This plate closes the rear end of a generator's tubular housing and centres the rear bearing's boss on it.

Take the housing's end face as zero. The housing is bored 168 mm there. Eight M8 tie rods pass through on a 171 mm circle, at 22.5° and every 45° after, each pulling 8.7 kN through a 24 mm washer on the outside. The boss has a 67.95 mm shank that passes outward through the plate. Its 74 mm collar must bear on the plate 4 mm inside the housing's end. An M16 x 1.5 cable gland sits at 180°, 68 mm from the axis.

The bearing loads the boss with 2.4 kN sideways and 950 N outward. The boss will be welded from outside. Rain reaches the outer face. We need 1,500 a year.

A flat disc with a low step does this job, so I laser-cut it from 6061-T6 sheet, drill and tap it, then turn the faces and, in one clamping, the spigot and the boss hole, since a laser cut is too coarse for the boss's fit. The alloy welds well, which the boss needs.

The outside diameter follows from the washers: 171 + 24 = 195 mm, so each one lands fully on the plate. The rim is 3 mm thick and lies on the housing's end, which backs it under the nuts. Inside the housing the plate thickens to 7 mm, which puts the collar's face at the required 4 mm.

That 4 mm step is also the spigot, 167.95 mm across. It has 0.05 mm of play in the housing and a 0.5 mm chamfer to start it. The boss hole is 68 mm, and the same play locates the shank before welding. Rod holes are 9 mm. The gland's hole leaves 26 mm of metal to the boss hole, and its thread has the full 7 mm.

The part in CadQuery (millimetres):

```python
"""Rear plate. z = 0 is its outer face; z runs into the housing, whose end face lies at z = 3."""

import cadquery as cq

PLATE_D = 195
RIM = 3
RODS, ROD_CIRCLE = 8, 171
ROD_START = 180 / RODS
REGISTER_D = 168
SPIGOT_L = 4
PLAY = 0.05
EDGE = 0.5
BOSS_D = 68
ROD_HOLE = 9
GLAND_X = -68
GLAND_D = 16


plate = (
    cq.Workplane("XY")
    .circle(PLATE_D / 2)
    .extrude(RIM)
    .faces(">Z")
    .workplane()
    .circle((REGISTER_D - PLAY) / 2)
    .extrude(SPIGOT_L)
    .faces(">Z")
    .edges()
    .chamfer(EDGE)
)

plate = (
    plate.faces(">Z")
    .workplane(origin=(0, 0, 0))
    .pushPoints([(0, 0)])
    .hole(BOSS_D)
    .polarArray(ROD_CIRCLE / 2, ROD_START, 360, RODS)
    .hole(ROD_HOLE)
    .pushPoints([(GLAND_X, 0)])
    .hole(GLAND_D)
)

result = plate
```
